Design the gear that takes the motor's drive in a metal-geared micro servo and hands it to the second shaft. It spins freely on a fixed 1.18 mm pin at about 5,000 rpm, in grease, and carries up to 6.6 mN m. Heights count from its underside. The motor's pinion stands 5.6 mm away and spans -0.3 to 1.7 mm: 9 teeth, module 0.2, shifted out by 0.6 modules, 2.38 mm over the tips. The driven wheel is 6.0 mm away on the other side, from 1.3 to 2.6 mm: 38 teeth, module 0.25, shifted in by 0.75, 9.8 mm over the tips. The ratio from the motor is 47 to 9. A fixed boss ends at -0.05 mm, another gear begins at 2.9 mm, and the chamber round the pin is 10.4 mm across. The yearly quantity is 500,000.

With 47 teeth of module 0.2 beside a pinion of module 0.25, this gear is awkward to cut: the pinion runs right down to the wheel, and a hob has no run-out there. Moulding both in one from 42CrMo4 powder avoids that and needs no joint between them.

Both sets of teeth take the opposite shift to their mates, so the centres stay standard. The wheel comes out 9.62 mm across, 0.39 mm clear of the chamber. Its face is 1.0 mm, which stays 0.3 mm below the driven wheel that passes over it.

The pinion's teeth carry 6.6 / 1.25 = 5.3 N, or 5.6 N square to the flank. On 1.3 mm of face, with flanks curved to 0.43 and 1.62 mm (0.34 mm together), that presses them with 0.418 x sqrt(5.6 / 1.3 x 206,000 / 0.34) = about 680 MPa. Soft 42CrMo4 endures some 550 MPa, so I have the gear quenched and tempered to about 350 HV, which is good for over 750 MPa and also slows wear in the bore.

The pinion ends at 2.85 mm, 0.05 mm short of the gear above. Its root is 2.1 mm, which leaves 0.45 mm of metal round the bore. I ream the bore to 1.2 mm with a carbide reamer after the heat treatment, which would otherwise shift its size, for 0.02 mm of play on the pin.

The part in CadQuery (millimetres):

```python
"""First gear."""

import math
import cadquery as cq

LEAD_IN = 0.15
FIT = 0.05  # play at the lips and between stacked gears


class Stage:
    def __init__(self, module, pinion, wheel, shift, pinion_addendum, wheel_addendum, face):
        self.module = module
        self.pinion = pinion
        self.wheel = wheel
        self.shift = shift
        self.pinion_addendum = pinion_addendum
        self.wheel_addendum = wheel_addendum
        self.face = face


STAGES = [
    Stage(0.2, 9, 47, 0.6, 0.85, 1.15, 1.0),
    Stage(0.25, 10, 38, 0.75, 0.8, 1.35, 1.3),
]
PRESSURE_ANGLE, TIP_CLEARANCE = 20, 0.2  # the clearance in modules
BACKLASH = 0.015  # off the thickness of each tooth: 0.5 degrees at the output, and about 1.8 more from the bearings
GEAR_GAP = 0.3  # between wheels that pass over each other
GEAR_H = sum(s.face + GEAR_GAP for s in STAGES) - FIT
GEAR_BORE = 1.2


def polar(radius, angle):
    return radius * math.cos(angle), radius * math.sin(angle)


def tooth_flank(module, teeth, shift, root_d, tip_d):
    """One involute flank from its foot to the tip, as (radius, angle from the tooth's middle)."""
    alpha, pitch_r = math.radians(PRESSURE_ANGLE), module * teeth / 2
    base_r = pitch_r * math.cos(alpha)
    thickness = module * (math.pi / 2 + 2 * shift * math.tan(alpha)) - BACKLASH
    start = thickness / (2 * pitch_r) + math.tan(alpha) - alpha
    first, last = (math.sqrt(max((d / 2 / base_r) ** 2 - 1, 0)) for d in (root_d, tip_d))
    rolls = [math.sqrt(first**2 + (last**2 - first**2) * k / 4) for k in range(5)]
    return [(base_r * math.hypot(1, t), start - t + math.atan(t)) for t in rolls]


def toothed(module, teeth, shift, tip_d, mate_addendum):
    """A gear's outline, with a tooth on +X."""
    root_d = module * (teeth + 2 * (shift - mate_addendum - TIP_CLEARANCE))
    flank, pitch = tooth_flank(module, teeth, shift, root_d, tip_d), math.tau / teeth
    foot_r, foot = flank[0]
    tip = flank[-1][1]
    outline = cq.Workplane("XY").moveTo(*polar(root_d / 2, -foot))
    for k in range(teeth):
        middle = k * pitch
        outline = (
            outline.lineTo(*polar(foot_r, middle - foot))
            .spline([polar(r, middle - a) for r, a in flank[1:]], includeCurrent=True)
            .threePointArc(polar(tip_d / 2, middle), polar(tip_d / 2, middle + tip))
            .spline([polar(r, middle + a) for r, a in flank[-2::-1]], includeCurrent=True)
            .lineTo(*polar(root_d / 2, middle + foot))
            .threePointArc(polar(root_d / 2, middle + pitch / 2), polar(root_d / 2, middle + pitch - foot))
        )
    return outline.close()


def pinion_diameter(stage):
    return stage.module * (stage.pinion + 2 * (stage.shift + stage.pinion_addendum))


def wheel_diameter(stage):
    return stage.module * (stage.wheel + 2 * (stage.wheel_addendum - stage.shift))


def pinion_teeth(stage):
    return toothed(stage.module, stage.pinion, stage.shift, pinion_diameter(stage), stage.wheel_addendum)


def wheel_teeth(stage):
    return toothed(stage.module, stage.wheel, -stage.shift, wheel_diameter(stage), stage.pinion_addendum)


result = (
    wheel_teeth(STAGES[0])
    .extrude(STAGES[0].face)
    .union(pinion_teeth(STAGES[1]).extrude(GEAR_H))
    .faces("<Z")
    .workplane(origin=(0, 0, 0))
    .cskHole(GEAR_BORE, GEAR_BORE + 2 * LEAD_IN, 90)
)
```
